- The part encloses a servo motor's encoder and carries both cable receptacles on top. Datum: its front face, on the motor's axis.
- Encoder: 48 mm across; its hub ends 35.3 behind the datum. The cover leaves 3 mm of depth beyond this part's rear rim.
- Receptacles, side by side, seats 64.5 above the axis: signal at x = 17, flange 33 square, M3 screws 25 apart, 19.6 mm tail; power at x = -16, flange 31, screws 23 apart, 23.6 mm tail, and a wired plug 8.5 x 21 that must pass through. Screws reach 3.7 deep, and no water may follow them.
- In front: rear shield with a gasket, M4 threads at (±54, ±30), 3 mm dowels at (±57, -16) reaching 3 in. The stator's power header, 8.5 wide and 21 high, stands through this face at x = -41, level with the axis.
- Behind: gasketed cover, M4 screws on a 114 mm circle, on the diagonals.
- Outline: a cross 129 across, arms 81 wide, hollows R17 for a bolt key.
- Dies open straight; 10,000 a year.

The signal flange sets the length: 33 mm plus 1 mm at each end makes 35. The encoder's hub then ends 0.3 mm past the rim, inside the depth that the cover leaves.

I die-cast it in A380 with the room open to the rear, so the die needs no slide. The outside has 1° of draft. A pad 69 mm wide on top is milled level at 64.5 mm, and the two ports, 20 and 24 mm, are cut through it. The plug's diagonal is 22.7 mm, so it passes the larger one.

Side walls are 3.5 mm at the rear rim and thicken forward, but the top is at least 6.9 under the pad. That allows M3 holes drilled 5.3 mm deep with over 1 mm of metal left below their points, so they stay watertight.

A 3 mm front flange with a 100 mm opening takes the M4 screws from inside. Bosses in the four hollows carry the cover's threads and are cored from both ends. The dowel holes are 3.2 mm, for play.

CAD program (CadQuery, mm):

```python
"""Rear housing. The origin is the datum; Z points to the rear along the motor's axis, and Y is up."""

from math import acos, cos, degrees, dist, hypot, radians, sin, tan
import cadquery as cq

STOCK = 0.5  # on cast faces that are machined
DRAFT, CORE_DRAFT = 1.5, 3
CAST_FILLET = 1
EDGE_BREAK = 0.4
DRILL_POINT = 140
PITCH = {2.5: 0.45, 3: 0.5, 4: 0.7, 5: 0.8, 6: 1}
CLEARANCE = {2.5: 2.9, 3: 3.4, 4: 4.5, 5: 5.5}
FRAME = 130
POCKET_CORNER = 2
BODY_W, SHOULDER, RELIEF_R, LOBE_R = 129, 40.5, 17, 6
REAR_L = 35
DOWEL_DRILL = 5
DOWEL_SLIP, DOWEL_SLIP_SINK = 3.2, 4  # a dowel is pressed into one piece and has 0.2 of play in the other, so that it does not fight its twin
REAR_PROUD, REAR_DRAFT = 0.2, 1
PAD_W = 69
REAR_WALL, REAR_TOP_WALL, REAR_FLANGE_T, REAR_OPENING, ROOM_RELIEF_R = 3.5, 6.5, 3, 100, 18
REAR_SCREW = (54, 30)
REAR_DOWEL = (57, -16)
COVER_PCD = 114
COVER_BOSS = 10.6
COVER_THREAD = 8.5
COVER_DRILL = 10.5
BOSS_CORE, BOSS_CORE_TOP, TAP_LEAD, TAP_LEAD_L = 6, 22, 3.1, 5.5  # cored
REAR_END_INSET = REAR_L * tan(radians(REAR_DRAFT)) - REAR_PROUD
ROOM_SIDE = BODY_W / 2 - REAR_END_INSET - REAR_WALL
ROOM_TOP = BODY_W / 2 - REAR_END_INSET - REAR_TOP_WALL
SOCKET_THREAD = 4.5
SOCKET_DRILL = 5.3
SIGNAL = dict(x=17, holes=25, port=20)
POWER = dict(x=-16, holes=23, port=24)  # the port passes the wired plug


def polar(r, angle):
    return r * cos(radians(angle)), r * sin(radians(angle))


def turned_by(arc, angle):
    """An arc (x, y, radius, start angle, end angle) turned about the origin."""
    x, y, r, start, end = arc
    c, s = polar(1, angle)
    return x * c - y * s, x * s + y * c, r, start + angle, end + angle


def lean(height, angle):
    return height * tan(radians(angle))


def four(x, y):
    return [(x, y), (-x, y), (-x, -y), (x, -y)]


REAR_SCREWS = four(*REAR_SCREW)
REAR_DOWELS = four(*REAR_DOWEL)[:2]
COVER_SCREWS = [polar(COVER_PCD / 2, 45 + 90 * k) for k in range(4)]


def outline(arcs, z, inset=0):
    """A counterclockwise wire at the level z: arcs joined by lines, all moved inward by the inset."""
    points = []
    for x, y, r, start, end in arcs:
        r += -inset if end > start else inset
        spots = [polar(r, angle) for angle in (start, (start + end) / 2, end)]
        points.append([(x + dx, y + dy, z) for dx, dy in spots])
    edges = []
    for k, (start, middle, end) in enumerate(points):
        last = points[k - 1][2]
        if dist(last, start) > 1e-5:
            edges.append(cq.Edge.makeLine(cq.Vector(*last), cq.Vector(*start)))
        edges.append(cq.Edge.makeThreePointArc(cq.Vector(*start), cq.Vector(*middle), cq.Vector(*end)))
    return cq.Wire.assembleEdges(edges)


def half_section(*corners):
    """Corners (radius, height) revolved about Z."""
    return cq.Workplane("XZ").polyline(corners).close().revolve(360, (0, 0), (0, 1))


def body_arcs():
    """The body's section, with a hollow at each corner for the mounting bolts' key."""
    side, shoulder, relief = BODY_W / 2 - LOBE_R, SHOULDER - LOBE_R, SHOULDER + RELIEF_R
    quarter = [(side, shoulder, LOBE_R, 0, 90), (relief, relief, RELIEF_R, 270, 180), (shoulder, side, LOBE_R, 0, 90)]
    return [turned_by(arc, 90 * k) for k in range(4) for arc in quarter]


def tapped(d, depth, drill_depth):
    """A tapped blind hole from z = 0 downward, ending in the drill's point."""
    core = d - PITCH[d]
    point = core / 2 / tan(radians(DRILL_POINT / 2))
    return half_section((0, 0), (d / 2, 0), (d / 2, -depth), (core / 2, -depth), (core / 2, -drill_depth), (0, -drill_depth - point))


def slip_hole(depth=DOWEL_DRILL):
    """Drilled, for a dowel's free end."""
    return half_section((0, 0), (DOWEL_SLIP_SINK / 2, 0), (DOWEL_SLIP / 2, (DOWEL_SLIP - DOWEL_SLIP_SINK) / 2), (DOWEL_SLIP / 2, -depth),
                        (0, -depth - lean(DOWEL_SLIP / 2, 90 - DRILL_POINT / 2)))


def core_pin(d, z, depth, angle=CORE_DRAFT):
    """A tapered pin of the die, d across at the level z; a negative depth goes down."""
    pin = half_section((0, z), (d / 2, z), (d / 2 - lean(abs(depth), angle), z + depth), (0, z + depth))
    return pin.faces(">Z" if depth > 0 else "<Z").edges().fillet(0.6 * CAST_FILLET)


def drafted(arcs, z, height, angle, inset=0):
    """An outline raised from z (lowered, if height is negative), narrowing by the draft angle."""
    base = outline(arcs, z, inset)
    end = outline(arcs, z + height, inset + lean(abs(height), angle))
    return cq.Workplane(obj=cq.Solid.makeLoft([base, end], True))


def encoder_room(boss=COVER_BOSS):
    """The rear housing's mouth, with a boss in each hollow for the cover's screws."""
    shoulder = SHOULDER - REAR_END_INSET - REAR_WALL
    lobe = LOBE_R - REAR_END_INSET - REAR_WALL
    relief = shoulder + ROOM_RELIEF_R
    screw_x, screw_y = COVER_SCREWS[0]

    # the pocket's corners touch both the hollow and the boss
    gap = hypot(relief - screw_x, relief - screw_y)
    to_relief, to_boss = ROOM_RELIEF_R + POCKET_CORNER, boss / 2 + POCKET_CORNER
    a = degrees(acos((gap**2 + to_relief**2 - to_boss**2) / (2 * gap * to_relief)))
    b = degrees(acos((gap**2 + to_boss**2 - to_relief**2) / (2 * gap * to_boss)))
    (x1, y1), (x2, y2) = polar(to_relief, 225 + a), polar(to_relief, 225 - a)
    hollow = [
        (relief, relief, ROOM_RELIEF_R, 270, 225 + a),
        (relief + x1, relief + y1, POCKET_CORNER, 45 + a, 225 - b),
        (screw_x, screw_y, boss / 2, 45 - b, b - 315),
        (relief + x2, relief + y2, POCKET_CORNER, 225 + b, 405 - a),
        (relief, relief, ROOM_RELIEF_R, 225 - a, 180),
    ]

    arcs = []
    reaches = [(ROOM_SIDE, ROOM_TOP), (ROOM_TOP, ROOM_SIDE), (ROOM_SIDE, ROOM_SIDE), (ROOM_SIDE, ROOM_SIDE)]
    for k, (first, second) in enumerate(reaches):
        quarter = [(first - lobe, shoulder - lobe, lobe, 0, 90), *hollow, (shoulder - lobe, second - lobe, lobe, 0, 90)]
        arcs += [turned_by(arc, 90 * k) for arc in quarter]
    return arcs


def socket_screws(socket):
    """(x, z) of a receptacle's four screws on the rear housing."""
    return [(socket["x"] + x, REAR_L / 2 + z) for x, z in four(socket["holes"] / 2, socket["holes"] / 2)]


def rim_chamfer(z, way):
    """What the chamfer mill takes off the rim of the face at z; way leads into the metal."""
    rim = lean(z + STOCK, REAR_DRAFT) - REAR_PROUD + EDGE_BREAK
    blank = cq.Workplane("XY", origin=(0, 0, z)).rect(2 * FRAME, 2 * FRAME).extrude(way)
    return blank.cut(drafted(body_arcs(), z, way, -45, rim))


def rear_housing_casting():
    length = REAR_L + 2 * STOCK
    casting = drafted(body_arcs(), -STOCK, length, REAR_DRAFT, -REAR_PROUD)
    # pad for the receptacles
    pad = (
        cq.Workplane("XY", origin=(0, BODY_W / 2 - 1, -STOCK))
        .rect(PAD_W, 2 * (1.3 + lean(length, REAR_DRAFT)))
        .extrude(length, taper=REAR_DRAFT)
    )
    room = drafted(encoder_room(), REAR_L + STOCK, REAR_FLANGE_T - REAR_L - STOCK, DRAFT).faces("<Z").edges().fillet(0.8)
    casting = casting.union(pad).cut(room)
    for x, y in COVER_SCREWS:  # the bosses are cored from both ends
        casting = casting.cut(core_pin(BOSS_CORE, -STOCK, BOSS_CORE_TOP + STOCK, 2.2).translate((x, y, 0)))
        casting = casting.cut(core_pin(TAP_LEAD, REAR_L + STOCK, -TAP_LEAD_L).translate((x, y, 0)))
    opening = cq.Solid.makeCone(
        REAR_OPENING / 2 - lean(REAR_FLANGE_T + STOCK, CORE_DRAFT), REAR_OPENING / 2, REAR_FLANGE_T + STOCK, cq.Vector(0, 0, -STOCK)
    )
    return casting.cut(cq.Workplane(obj=opening))


machined = (
    cq.Workplane("XY")
    .box(2 * FRAME, FRAME + BODY_W / 2, REAR_L, centered=(True, False, False))
    .translate((0, -FRAME, 0))
)
housing = rear_housing_casting().intersect(machined)
housing = housing.cut(rim_chamfer(0, 1)).cut(rim_chamfer(REAR_L, -1))
housing = housing.cut(cq.Workplane("XY").pushPoints(REAR_SCREWS).circle(CLEARANCE[4] / 2).extrude(REAR_FLANGE_T))
for x, y in REAR_DOWELS:
    housing = housing.cut(slip_hole().rotate((0, 0, 0), (1, 0, 0), 180).translate((x, y, 0)))
for x, y in COVER_SCREWS:
    housing = housing.cut(tapped(4, COVER_THREAD, COVER_DRILL).translate((x, y, REAR_L)))
for socket in (SIGNAL, POWER):
    port = (
        cq.Workplane("XZ", origin=(socket["x"], BODY_W / 2, REAR_L / 2))
        .circle(socket["port"] / 2)
        .extrude(REAR_TOP_WALL + 3)
    )
    housing = housing.cut(port)
    for x, z in socket_screws(socket):
        screw_hole = tapped(3, SOCKET_THREAD, SOCKET_DRILL).rotate((0, 0, 0), (1, 0, 0), -90)
        housing = housing.cut(screw_hole.translate((x, BODY_W / 2, z)))

result = housing
```
